The belt drive at the back of an electric cylinder needs a lid that a fitter can take off to change the belt. It closes a cast housing, 46 mm wide and 92 mm high outside and 88.4 mm high inside, whose centre lies 22 mm above the ball screw's axis. Measured from that axis, the housing has M3 threads, 6.5 mm deep, 19 mm each side, 2 mm below and 42 mm above. A pulley hub, 16 mm across, turns on the axis and reaches 5.5 mm past the joint; the belt stays inside the housing. There is no load beyond handling. It must keep fingers and dust out, indoors. The unit's rear end is visible, and 3,000 lids are wanted a year.

With no load to carry, the lid can be as thin as it casts well: A380 with a back and sides of 1.8 mm, painted. Only the four 3.4 mm screw holes are machined.

It is 8 mm deep. The hollow is 6.2 mm deep and leaves 0.7 mm behind the turning hub. Outer sides have 2° of draft and inner ones 4°, and the rear edge is rounded by 1 mm.

The screws stand in notches open to the sides, on seats 2.5 mm thick. Their 3 mm heads end 2.5 mm below the rear face, so nothing sticks out, and short M3 x 8 screws are enough.

Two lips, 24 mm long and 1.5 mm high, stand on the thicker top and bottom walls and reach into the housing with 0.35 mm of play. They keep the lid at its height while the fitter starts the screws. Sideways nothing guides it, so the fitter lines it up with the housing's sides and holds it on by hand.

CAD program (CadQuery, mm):

```python
"""Rear cover."""

import math

import cadquery as cq

CLEAR = {2: 2.4, 2.5: 2.9, 3: 3.4, 4: 4.5, 5: 5.5, 6: 6.6, 8: 9}
BELT_M = 3
BODY_BOTTOM = -24
BOX_W = 46
BOX_H = 92
BOX_R = 3
LID_L = 8
BOX_UP = BODY_BOTTOM + BOX_H / 2
BOX_WALL = 1.8
DRAFT_OUT = 2
DRAFT_IN = 4
ROOM_R = 2
CAST_R = 1
LID_SCREW_X = 19
LID_SCREWS = [(x, y) for x in (-LID_SCREW_X, LID_SCREW_X) for y in (-2, 42)]
# Round-ended lobes reach from each cover screw out through the side wall.
LID_LOBES = [(1.5 * x, y) for x, y in LID_SCREWS]
LID_BOSS_D = 9.2
LID_SEAT = 2.5
LID_NOTCH_W = 7.2
LIP_L, LIP_T, LIP_H, LIP_PLAY = 24, 1.6, 1.5, 0.35


def facing_down(z):
    return cq.Workplane(cq.Plane(origin=(0, 0, z), xDir=(-1, 0, 0), normal=(0, 0, -1)))


def room_plan(height, boss, inset):
    """Section of the hollow, with its walls moved in by inset."""
    return (
        cq.Sketch()
        .push([(0, BOX_UP)])
        .rect(BOX_W - 2 * BOX_WALL - 2 * inset, height - 2 * inset)
        .reset()
        .push(LID_LOBES)
        .slot(LID_SCREW_X, boss + 2 * inset, mode="s")
        .reset()
        .vertices("<X or >X")
        .fillet(ROOM_R - inset)
        .reset()
    )


def belt_room(height, boss, depth):
    """The cover's drafted hollow, from the joint face at z = 0 down to its floor at z = depth."""
    inset = depth * math.tan(math.radians(DRAFT_IN))
    floor = room_plan(height, boss, inset).moved(cq.Location(cq.Vector(0, 0, depth)))
    return (
        cq.Workplane("XY")
        .placeSketch(room_plan(height, boss, 0), floor)
        .loft(ruled=True)
        .faces(">Z")
        .edges()
        .fillet(CAST_R)
    )


def cover_casting():
    lip_up = BOX_H / 2 - BOX_WALL - LIP_PLAY - LIP_T / 2
    casting = (
        cq.Workplane("XY", origin=(0, BOX_UP, 0))
        .placeSketch(cq.Sketch().rect(BOX_W, BOX_H).vertices().fillet(BOX_R).reset())
        .extrude(LID_L, taper=DRAFT_OUT)
        .faces(">Z")
        .edges()
        .fillet(CAST_R)
    )
    room = belt_room(2 * (lip_up - LIP_T / 2 - LIP_PLAY), LID_BOSS_D, LID_L - BOX_WALL)
    notches = (
        facing_down(LID_L)
        .pushPoints(LID_LOBES)
        .slot2D(LID_SCREW_X + LID_NOTCH_W, LID_NOTCH_W)
        .extrude(LID_L - LID_SEAT, taper=DRAFT_IN)
    )
    # two lips set the cover's height in the housing
    lips = (
        facing_down(0)
        .pushPoints([(0, BOX_UP - lip_up), (0, BOX_UP + lip_up)])
        .slot2D(LIP_L, LIP_T)
        .extrude(LIP_H, taper=2 * DRAFT_IN)
    )
    return casting.cut(room).cut(notches).union(lips)


screw_holes = cq.Workplane("XY").pushPoints(LID_SCREWS).circle(CLEAR[BELT_M] / 2).extrude(LID_L)

result = cover_casting().cut(screw_holes)
```
